- The part is the rotating carrier of the friction linings in a motor's spring-applied holding brake.
- Hub: a 24 mm square with 4 mm corner radii, centred on the shaft. The part must slide along it freely, as it moves about 0.1 mm whenever the brake lifts.
- Linings: two rings, 57 mm outside and 47 mm inside, glued one to each face.
- Room: three fixed posts reach in to 29.1 mm from the axis. The bare part may be up to 2 mm thick.
- Load: 3.5 N m held at standstill, passed from the linings to the hub.
- Motion: up to 5000 rpm with the brake open and about 0.1 mm free on each side, so it must be flat.
- Dry, up to 120 °C. 20,000 a year.

A flat plate with one hole does the job, so it is stamped from DC01 sheet, 1.52 mm thick. Hole and rim are cut in one stroke of a compound die, which keeps them concentric and the disc flat. Abrading the bare faces gives the lining glue a key.

The rim is 57 mm, equal to the linings, so they are backed across their full width. It clears the posts by 0.6 mm.

The hole is a 24.12 mm square with corners of 4.06 mm. Its 0.06 mm a side lets the disc slide, at the price of about 0.4° of turning play each way (0.06/8 mm). With contact near the ends of the flats, 8 mm from their middle, 3.5 N m puts 3.5/(4 × 0.008) = 109 N on each flat. The rounded corners avoid sharp notches and leave 8 mm of steel between hole and linings.

The part in CadQuery (millimetres):

```python
"""Brake disc."""

import cadquery as cq

DISC_D = 57
DISC_T = 1.52
HUB_FLATS = 24
HUB_CORNER_R = 4
HUB_PLAY = 0.12


def hub_square(grow):
    return (
        cq.Sketch()
        .rect(HUB_FLATS + grow, HUB_FLATS + grow, angle=45)
        .vertices()
        .fillet(HUB_CORNER_R + grow / 2)
        .reset()
    )


disc = cq.Workplane("XY").circle(DISC_D / 2).extrude(DISC_T)
hub = cq.Workplane("XY").placeSketch(hub_square(HUB_PLAY)).extrude(DISC_T)

result = disc.cut(hub)
```
